Design the coil that carries a playground rocker horse and lets it lean every way. The datum is its vertical axis where it meets a flat base plate 140 mm wide. U-bolts made to suit the bar hold it down at a radius of 60 mm, at 150, 220 and -5 degrees from forwards. On top, two flat-bottomed blocks rest on it at the same radius: one behind, 319 mm above the plate, and one in front, 344 mm above it. Each is also held by a U-bolt.

A 40 kg child and the horse together topple with 250 Nm per radian, which the coil must clearly exceed. A push of 279 N, 735 mm above the plate, may tilt the horse by 30 degrees at most. Daily rocking is 15 degrees each way, and test loads reach 33. Moving gaps should stay above 12 mm for fingers. It works outdoors; 200 a year.

Stiffness settles the bar. At 18 mm, on a mean diameter of 120 mm with 5.8 free turns, the coil gives 420 Nm per radian. A 16 mm bar gives 262, barely more than the toppling moment.

The lowest turn lies flat on the plate, and the next is closed on it where the two rear U-bolts sit. The bar then climbs at a pitch of 90 mm for 120 degrees, to get clear of the front U-bolt quickly. The free turns follow at 45 mm, with 27 mm between them. Under each block the bar runs level for 60 degrees, with a 25 mm step between the two.

Where the bar leaves the closed turn, the bare wedge would be narrower than 12 mm for about 50 degrees. A rubber filler therefore closes it from 2 degrees, where the gap is 0.7 mm, to 60 degrees, where it is 15 mm. At full tilt the bar moves by less than 2 mm there, so the gap beyond the filler stays above 12 mm, and the bar lifts off the filler by too little to let a finger in. The filler is hollowed to suit both bars, and 16 mm wide, as at the bar's full 18 mm its edges would taper to nothing. It is cast in place from polyurethane rubber after the powder coating, and bonds to the lower turn only; the upper bar is waxed first. The model therefore joins the filler to the lower turn as one solid, and shows 0.2 mm of play under the upper bar.

The spring steel is wound soft, quenched and tempered. Daily rocking works it at about 220 MPa each way, so it is shot peened and preset, then phosphated and powder coated.

The model, in CadQuery:

```python
"""Spring. Right-handed; the lowest turn lies flat on the base, and the next is closed on it under the tall U-bolts."""

import cadquery as cq

REAR_BLOCK_H = 160
FRONT_BLOCK_H = 135
WIRE = 18
COIL_R, PITCH, STEEP_PITCH, WEDGE_PITCH = 60, 45, 75, 90
COIL_START = 90
CLOSED_GAP = 0.2  # for the powder coat between the closed turns
LEVEL_ARC = 60  # the top turn runs level under each block, so that it bears across the block's width
RAMP_ARC, STEP_ARC = [360 * rise / STEEP_PITCH for rise in (WIRE + CLOSED_GAP, REAR_BLOCK_H - FRONT_BLOCK_H)]
COIL = [  # degrees, pitch
    (180, 0), (175 - RAMP_ARC, 0), (RAMP_ARC, STEEP_PITCH), (145, 0),  # flat on the base, up onto the first turn, and closed on it
    (120, WEDGE_PITCH),  # the wedge opens where it hardly moves, and the live turns keep 12 over the U-bolts at full tilt (EN 1176-6)
    (1870, PITCH), (90, STEEP_PITCH),  # free turns
    (LEVEL_ARC, 0), (STEP_ARC, STEEP_PITCH), (LEVEL_ARC, 0), (85, STEEP_PITCH)]  # under the blocks, and the end
WEDGE_START = COIL_START + sum(arc for arc, _ in COIL[:4])
FILLER_FROM, FILLER_TO, FILLER_W = 2, 60, 16  # degrees from the wedge's start, and width; keeps fingers out of the wedge


def coil_z(angle):
    """Height of the wire's centre above the base plate."""
    z, left = WIRE / 2, angle - COIL_START
    for arc, pitch in COIL:
        z += pitch * max(min(left, arc), 0) / 360
        left -= arc
    return z


spring = cq.Workplane("XY")
angle = COIL_START
for arc, pitch in COIL:
    section = cq.Workplane("XZ").moveTo(COIL_R, 0).circle(WIRE / 2)
    if pitch:
        turn = section.sweep(cq.Wire.makeHelix(pitch, pitch * arc / 360, COIL_R), isFrenet=True)
    else:
        turn = section.revolve(arc, (0, 0, 0), (0, 1, 0))
    start = cq.Location(cq.Vector(0, 0, coil_z(angle)), cq.Vector(0, 0, 1), angle)
    spring = spring.union(cq.Workplane(obj=turn.val().moved(start)), clean=False, glue=True)
    angle += arc

# The filler is polyurethane rubber, bonded to the lower turn and free of the upper one
# Hollowed by the coil set slightly low, it sinks into the lower bar and clears the upper
first, last = WEDGE_START + FILLER_FROM, WEDGE_START + FILLER_TO
low = coil_z(first - 360)  # the lower bar's axis
height = coil_z(last) - low
block = cq.Workplane("XZ").moveTo(COIL_R, height / 2).rect(FILLER_W, height).revolve(last - first, (0, 0, 0), (0, 1, 0))
block = block.val().moved(cq.Location(cq.Vector(0, 0, low), cq.Vector(0, 0, 1), first))
filler = cq.Workplane(obj=block).cut(spring.translate((0, 0, -CLOSED_GAP)), clean=False).solids("<Z")  # the waste above the upper bar is left out

result = spring.union(filler, clean=False)
```
